Sweat, flour and site dust must stay out of the gap between a prosthetic hand's palm and its moving thumb. Design the seal that bridges it; 300 a year.

Hand frame: origin at the wrist joint, X to the fingertips, Z out of the back. The palm has an oval opening with half axes 25.5 and 15.5 mm in a wall 1.6 mm thick, centred at (42.5, -21.2, -15.8) and turned 153 degrees about X. Two covers form this wall, and their seam crosses the opening. A sprung steel ring, 0.8 mm thick and with outer half axes of 25.9 and 15.9 mm, can lock the seal behind the wall.

The thumb's end is an oval neck of about 22.4 x 23.9 mm with a barb 0.3 mm high, centred near (69, -51, -24), and the thumb runs on from it along +X. From there it swings 80 degrees toward the palm about an X axis through (42, -17, -13), and bends from -35 (open) to +25 degrees about an axis through (42, -40.3, -22) that lies across the thumb, turned 111 degrees about X from the hand's Y. In the web that draws out 46 mm of skin.

The motors have little force to spare for it. It comes off for service.

Stretching a plain sleeve by that much would fight the motors at every move. I fold the length in instead: three crests and three valleys, deepest in the web, where 46 mm is needed. The skin then unfolds and hardly stretches. Silicone at 0.8 mm is soft enough to fold and washes clean.

At the palm the edge is a bead with a 1.6 mm groove that sits in the opening like a grommet. A shallow seat inside the bead takes the steel ring, which keeps the lip from being pulled out through the wall. At the thumb the collar is thicker, 1.4 mm, and is moulded 3 mm smaller than the barb, to grip without glue and peel off for service. Its bore of 20 x 21.5 mm stretches by about 15% over the barb's 23 x 24.5 mm, and presses on it with about 4 N all round. A bore of 22.2 x 23.7 mm would stretch by only 3.5%: soft silicone would then press with about 1 N, and a tug of the taut skin could slip it off.

The rings between are ovals that tilt step by step from the palm's plane to the thumb's. It is pressed between two halves that part in the thumb's plane, and peeled off two cores that meet in the last fold.

The part in FreeCAD (millimetres):

```python
"""Gaiter."""

import math
import FreeCAD as App
import Part
from FreeCAD import Vector

THUMB_AXIS = (42, -17, -13)
THUMB_SWING = 111
THUMB_ARM = 25
THUMB_ROWS = ((27, -11, 14, -2.5, 24), (45, -11, 12.4, -2.5, 21.4), (60, -10.4, 10.6, -1.5, 20), (70, -10, 9.2, -2, 17.2), (78, -10.2, 2.4, -2, 12.4))
GAITER_WALL = 0.8
GAITER_COLLAR = 1.4
GAITER_GRIP = 1.1  # the collar is moulded so much smaller all round than it sits on the thumb, to grip the barb
GAITER_FOLDS = (((26.5, -14.3), (-29.5, -8.5), 1.2, 17.8, 36), ((20.5, -11.7), (-21.5, -2), 0.8, 13.4, 35), ((26.5, -9.4), (-18.5, 8), 1.8, 17.4, 27),
                ((20.5, -7), (-8, 12.8), 1.2, 11.8, 24), ((25.5, -5.2), (2, 21.2), 2, 14.8, 15), ((22.5, -2.6), (15, 23), 1.4, 12.4, 7))  # crests and valleys: web and heel (x, z), y, half width, roll
GAITER_LIP = (1.1, 1.9)
GAITER_BORE = 1.6
GAITER_RING = (0.4, 0.6)
GAITER_RING_T = 0.8
COVER_WALL = 1.6
X, Y, Z = Vector(1, 0, 0), Vector(0, 1, 0), Vector(0, 0, 1)
THENAR = App.Placement(Vector(42.5, -21.2, -15.8), App.Rotation(X, 153))  # the flat that the gaiter stands on
THENAR_A, THENAR_B = 25.5, 15.5


def polar(r, degrees, about=(0, 0)):
    return about[0] + r * math.cos(math.radians(degrees)), about[1] + r * math.sin(math.radians(degrees))


def heading(a, b):
    return math.degrees(math.atan2(b[1] - a[1], b[0] - a[0]))


def loop(points):
    curve = Part.BSplineCurve()
    curve.interpolate(Points=points, PeriodicFlag=True, Parameters=[float(k) for k in range(len(points) + 1)])
    return Part.Wire([curve.toShape()])


def oval(x, y0, y1, z0, z1, n=2.0, wall=0.0, count=16):
    """Points round a section across X; n is 2 for an ellipse and more for a fuller one."""
    points = []
    for k in range(count):
        c, s = polar(1, 360 * (k + 0.5) / count - 45)
        r = (abs(c) ** n + abs(s) ** n) ** (-1 / n)
        points.append(Vector(x, (y0 + y1) / 2 + ((y1 - y0) / 2 - wall) * r * c, (z0 + z1) / 2 + ((z1 - z0) / 2 - wall) * r * s))
    return points


THUMB_BASE = App.Placement(Vector(*THUMB_AXIS), App.Rotation(X, THUMB_SWING))
THUMB = THUMB_BASE * App.Placement(Vector(0, 0, THUMB_ARM), App.Rotation())


def oval_prism(a, b, z0, z1):
    edge = Part.Ellipse(Vector(0, 0, z0), a, b).toShape()
    return Part.Face(Part.Wire([edge])).extrude(Vector(0, 0, z1 - z0))


def gaiter_rings():
    """Rim, crests, valleys and collar of the gaiter: the points round the middle of the wall, the way that the skin passes each, and the wall's thickness."""
    def ring(place, a, b):
        return [place.multVec(Vector(a * c, b * s, 0)) for c, s in (polar(1, 22.5 * k - 78.75) for k in range(16))]

    rings = [ring(THENAR * App.Placement(Vector(0, 0, -0.3), App.Rotation()), THENAR_A - 1, THENAR_B - 1)]
    for web, heel, y, half, roll in GAITER_FOLDS:
        middle = Vector((web[0] + heel[0]) / 2, y, (web[1] + heel[1]) / 2)
        place = THUMB * App.Placement(middle, App.Rotation(X, roll) * App.Rotation(Y, -heading(heel, web)))
        rings.append(ring(place, math.dist(web, heel) / 2, half))
    collar = [THUMB.multVec(point) for point in oval(*THUMB_ROWS[0], 2.3, GAITER_GRIP + GAITER_COLLAR / 2)]
    rings.append(collar[10:] + collar[:10])

    def passing(before, points, after, k):
        round_about = (points[(k + 1) % 16] - points[k - 1]).normalize()
        come, go = (round_about.cross(step).cross(round_about).normalize() for step in (points[k] - before[k], after[k] - points[k]))
        return (come + go).normalize()

    folds = [(three[1], [passing(*three, k) for k in range(16)], GAITER_WALL) for three in zip(rings, rings[1:], rings[2:])]
    return [(rings[0], [THENAR.Rotation.multVec(Z)] * 16, GAITER_WALL), *folds, (rings[-1], [THUMB.Rotation.multVec(X)] * 16, GAITER_COLLAR)]


def gaiter_flank(start, end, out):
    """Sections of the outer (1) or inner (-1) face between two rings."""
    (first, leave, thick0), (last, arrive, thick1) = start, end
    ribs = []
    for a, u, b, v in zip(first, leave, last, arrive):
        reach = math.hypot(1.3, (b - a).Length / 4)
        rib = Part.BezierCurve()
        rib.setPoles([a, a + u * reach, b - v * reach, b])
        ribs.append(rib)
    sections = []
    for t in (k / 10 for k in range(11)):
        points = [rib.value(t) for rib in ribs]
        normals = [(points[(k + 1) % 16] - points[k - 1]).cross(rib.getD1(t)[1]).normalize() for k, rib in enumerate(ribs)]
        offset = out * (thick0 + (thick1 - thick0) * t * t) / 2
        sections.append(loop([point + normal * offset for point, normal in zip(points, normals)]))
    return sections


def gaiter_body(inside=False):
    """The gaiter in the hand's frame, or the room inside it. Its folds hold 46 mm of skin in the web, as much as the open, opposed thumb draws out."""
    rings = gaiter_rings()
    flanks = [gaiter_flank(a, b, -1 if inside else 1) for a, b in zip(rings, rings[1:])]
    faces = [face for flank in flanks for face in Part.makeLoft(flank, False, False, False, 8).Faces]
    skin = Part.makeCompound(faces + [Part.Face(flanks[0][0]), Part.Face(flanks[-1][-1])])
    skin.sewShape()
    body = Part.Solid(skin.Shells[0])
    if not body.isValid():
        body.fix(1e-6, 1e-7, 1e-3)
    return body


def round_opening(past, z0, z1):
    """An oval that reaches so far past the edge of the covers' opening."""
    return oval_prism(THENAR_A + past, THENAR_B + past, z0, z1).transformed(THENAR.toMatrix())


def gaiter_bead():
    """The groove that sits in the covers' opening like a grommet."""
    return round_opening(1, 0, 0.8).fuse(round_opening(0, -COVER_WALL, 0)).fuse(round_opening(GAITER_LIP[0], -COVER_WALL - GAITER_LIP[1], -COVER_WALL))


GAITER_RING_Z, GAITER_SQUEEZE = -COVER_WALL - GAITER_RING[1] - GAITER_RING_T / 2, 0.3


def gaiter_mouth():
    bore = round_opening(-GAITER_BORE, -COVER_WALL - GAITER_LIP[1] - 0.2, -0.2)
    return bore.fuse(round_opening(GAITER_RING[0] - GAITER_SQUEEZE, GAITER_RING_Z - GAITER_RING_T / 2, GAITER_RING_Z + GAITER_RING_T / 2))


gaiter = gaiter_body().fuse(gaiter_bead())
gaiter = gaiter.cut(gaiter_body(inside=True))
gaiter = gaiter.cut(gaiter_mouth())

result = gaiter
Part.show(result)
```
